A rubber air seal in a robot tool changer needs a stiff lining that presses it outward against its bore and keeps it there each time the tool half pulls away. The seal's hole is 13.5 mm wide and runs from the bore's floor, 9.5 mm below the mating face, to 3.4 mm above the face, where the tool's cone squeezes the rubber nose. Air at up to 7 bar, possibly moist, comes through a 12 mm passage in the floor and should not be throttled; the lining goes in by hand after the rubber, and 1,600 are needed a year.

This is a plain tube, so it is turned from 15 mm brass bar. C360 cuts quickly and does not rust in moist air.

Its outside is 13.8 mm, 0.3 mm more than the hole in the rubber. That stretch presses the seal against its bore and also holds the collar, so neither needs glue or a thread. A 0.3 mm chamfer at the lower end lets it start into the rubber by hand.

The wall is 0.8 mm, which leaves a 12.2 mm bore, slightly wider than the 12 mm passage, so the air meets no step inward.

The collar stands on the floor of the bore and ends 1.2 mm above the mating face, 10.7 mm long in all. The top 2.2 mm of the rubber nose stays unsupported inside, so it can give when the cone presses on it, and the cone never touches brass.

CAD program (build123d, mm):

```python
"""Large collar."""

from build123d import *

G1_2 = (20.955, 1.814, 19)
EDGE = 0.3
LARGE = dict(angles=(31, 154, 206, 334), thread=G1_2, thread_depth=14, spot_d=35, spot_depth=1.6, passage_d=12,
             bushing_d=23, bushing_bore=13.8, lift=-0.2, seat_d=22)
BUSHING_DEPTH = 9.5
COLLAR_WALL, COLLAR_TOP = 0.8, 1.4


def section(profile):
    """Half section of a round piece: its corners as (radius, z), with a third number where a corner is rounded."""
    with BuildSketch(Plane.XZ) as sketch:
        Polygon(*[corner[:2] for corner in profile], align=None)
        for corner in profile:
            if len(corner) > 2:
                fillet(sketch.vertices().sort_by_distance(corner[:2])[0], corner[2])
    return sketch.sketch


def collar_profile(line):
    rim, top = line["bushing_bore"] / 2, line["lift"] + COLLAR_TOP
    return [(rim - EDGE, -BUSHING_DEPTH), (rim, EDGE - BUSHING_DEPTH), (rim, top), (rim - COLLAR_WALL, top), (rim - COLLAR_WALL, -BUSHING_DEPTH)]


with BuildPart() as collar:
    revolve(section(collar_profile(LARGE)), Axis.Z)

result = collar.part
```
